Design the cover for the harness side of a welding robot's lower arm. 1,000 a year.

Datum: the shoulder axis, x to the rear, z up the arm. The cover sits on a flat metal rim with a foam gasket, 1 mm thick when squeezed. The rim's outer edge is a 64 radius about (0, 350) at the top. It runs down the rear through (79, 295), (91, 181) and (83, 123), along the bottom through (48, 97) and (−29, 96), and up the front through (−38, 128), (−34, 230) and (−54, 314). M4 threads in the rim's bosses lie at (−40, 309), (53, 350), (75, 135) and (−25, 120).

Clips and wires stand up to 10 mm above the rim. The torch's conduit swings past outside and must find nothing to catch on. Expect fume, dust and some spatter. It comes off for service.

A smooth bulged shell with screw wells inside needs form on both faces. At 1,000 a year that justifies an injection mould, in PC-ABS with a 3 mm wall, 2 under a shallow scoop in the face.

The shell is 21 high and leaves 19 mm of room above the rim under its face, against the 10 that the wires need. It leans inward all the way from rim to face, with a round of 8 where they meet. It therefore leaves the mould without slides, and the conduit slides off it.

Each screw sits in a well with a 3 mm floor. The well is 8 across at the bottom for a 7 mm head and opens outward at 2°, so the head lies below the surface.

Under each well a collar, 7.5 across and 1 long, passes through the gasket to the metal. The screw tightens on solid plastic, the foam is squeezed to 1 mm and no further, and the rim does not bow between screws.

CAD program (CadQuery, mm):

```python
"""Arm far cover. y runs outward from the arm's middle, and the metal rim lies at y = 88."""

import math
import cadquery as cq

ARM_LENGTH = 350
AXIS_3 = (0, ARM_LENGTH)  # x, z on the lower arm
DRAFT = math.tan(math.radians(2))
COVER_WALL = 3
GASKET = 1  # as squeezed
CLEAR = {3: 3.4, 4: 4.5, 5: 5.5, 6: 6.6, 8: 9, 10: 11, 12: 13.5}
HEAD = {3: 5.5, 4: 7, 5: 8.5, 6: 10, 8: 13, 10: 16}


def polar(radius, angle, about):
    return about[0] + radius * math.cos(math.radians(angle)), about[1] + radius * math.sin(math.radians(angle))


def boss(at, d, root, tip):
    """A drafted boss, d across at its tip, which points toward -y."""
    height = root - tip
    return cq.Solid.makeCone(d / 2 + DRAFT * height, d / 2, height, cq.Vector(at[0], root, at[1]), cq.Vector(0, -1, 0))


def grown(outline, by):
    """A clockwise outline, moved outward."""
    moved = []
    for before, at, after in zip(outline[-1:] + outline[:-1], outline, outline[1:] + outline[:1]):
        arriving = (cq.Vector(*at) - cq.Vector(*before)).normalized()
        leaving = (cq.Vector(*after) - cq.Vector(*at)).normalized()
        along = (arriving + leaving).normalized()
        moved.append((at[0] - by * along.y, at[1] + by * along.x))
    return moved


def curve(outline, level, like):
    """A smooth closed curve through an outline, paced like another, in six stretches that join tangentially."""
    count = len(outline)
    points = [cq.Vector(x, level, z) for x, z in outline * 2]
    steps = [math.dist(a, b) for a, b in zip(like, like[1:] + like[:1])] * 2

    def heading(k):
        before = (points[k] - points[k - 1]) / steps[k - 1]
        after = (points[k + 1] - points[k]) / steps[k]
        return (before * steps[k] + after * steps[k - 1]).normalized() * ((before.Length + after.Length) / 2)

    def stretch(a, b):
        run = [sum(steps[a:k]) for k in range(a, b + 1)]
        return cq.Edge.makeSpline(
            points[a:b + 1],
            tangents=[heading(a) * run[-1], heading(b) * run[-1]],
            parameters=[s / run[-1] for s in run],
            scale=False,
        )

    joins = [1 + count * k // 6 for k in range(7)]
    return cq.Wire.assembleEdges([stretch(a, b) for a, b in zip(joins, joins[1:])])


def skin(sections):
    """A loft through (level, outline) sections."""
    wires = [curve(outline, level, sections[0][1]) for level, outline in sections]
    return cq.Workplane(obj=cq.Solid.makeLoft(wires, len(sections) == 2))


HEAD_RADIUS = 64
ARM_FRONT = [(-33, 180), (-34, 230), (-42, 279), (-54, 314)]
ARM_HEAD = [polar(HEAD_RADIUS, angle, AXIS_3) for angle in range(180, 29, -30)]
ARM_BACK = [(67, 345), (79, 295), (89, 239), (91, 181)]
ARM_COVER_RIM = [(-38, 128), *ARM_FRONT, *ARM_HEAD, *ARM_BACK, (87, 140), (83, 123), (75, 113), (48, 97), (14, 88), (-14, 88.5), (-29, 96), (-37, 110)]
ARM_COVER_FACE = [(-19, 146), (-16, 180), (-18, 232), (-28, 281), (-38, 316), *(polar(44, angle, (-1, ARM_LENGTH - 1)) for angle in range(180, 29, -30)),
                  (51, 337), (67, 288), (78, 234), (80, 181), (78, 152), (75, 138), (66, 130), (45, 124), (18, 121), (-3, 122), (-14, 125), (-19, 133)]
ARM_COVER_TOP = 110
ARM_SCOOP = [(-60, 358), (-36, 350), (-12, 339), (10, 321), (22, 283), (31, 238), (33, 196), (24, 156), (0, 134), (-30, 130), (-55, 190), (-65, 290)]
ARM_COVER_SCREWS = [(-40, 309), (53, 350), (75, 135), (-25, 120)]
COVER_STOP = {3: 5.2, 4: 7.5}  # collars under the screws, which reach through the gasket to the link
COVER_BULGE = [(0, 0), (0.3, 0.08), (0.58, 0.28), (0.82, 0.6), (1, 1)]  # share of a cover's height, and of the way from rim to face
COVER_BLEND = 8  # between the bulge and the face
TRAY_RIM = 88


def dome(rim, face, foot, top, wall=0):
    """A side cover's body, which bulges from its rim to its flat face. With a wall: the room inside."""
    low, high = foot - bool(wall), top - wall
    sections = []
    for rise, share in COVER_BULGE:
        between = [(a + share * (c - a), b + share * (d - b)) for (a, b), (c, d) in zip(rim, face)]
        sections.append((low + rise * (high - low), grown(between, -wall * (1 - 0.5 * share))))
    return skin(sections).faces(">Y").edges().fillet(COVER_BLEND - wall)


screw = 4
foot = TRAY_RIM + GASKET
floor = foot + COVER_WALL
tip = ARM_COVER_TOP + 2

# The room inside, less the screw bosses
room = dome(ARM_COVER_RIM, ARM_COVER_FACE, foot, ARM_COVER_TOP, COVER_WALL)
for at in ARM_COVER_SCREWS:
    room = room.cut(boss(at, HEAD[screw] + 5, tip, foot))

scoop = skin([(ARM_COVER_TOP - 1, grown(ARM_SCOOP, -3)), (ARM_COVER_TOP + 1, grown(ARM_SCOOP, 3))])

stops = (
    cq.Workplane("XZ", origin=(0, foot + 0.5, 0))
    .pushPoints(ARM_COVER_SCREWS)
    .circle(COVER_STOP[screw] / 2)
    .extrude(GASKET + 0.5)
)

cover = dome(ARM_COVER_RIM, ARM_COVER_FACE, foot, ARM_COVER_TOP).cut(scoop).cut(room).union(stops)

# Screw wells: room for the head, then the clearance hole through the collar
for at in ARM_COVER_SCREWS:
    cover = cover.cut(boss(at, HEAD[screw] + 1, tip, floor))
    cover = cover.cut(boss(at, CLEAR[screw], floor, foot - GASKET))

result = cover
```
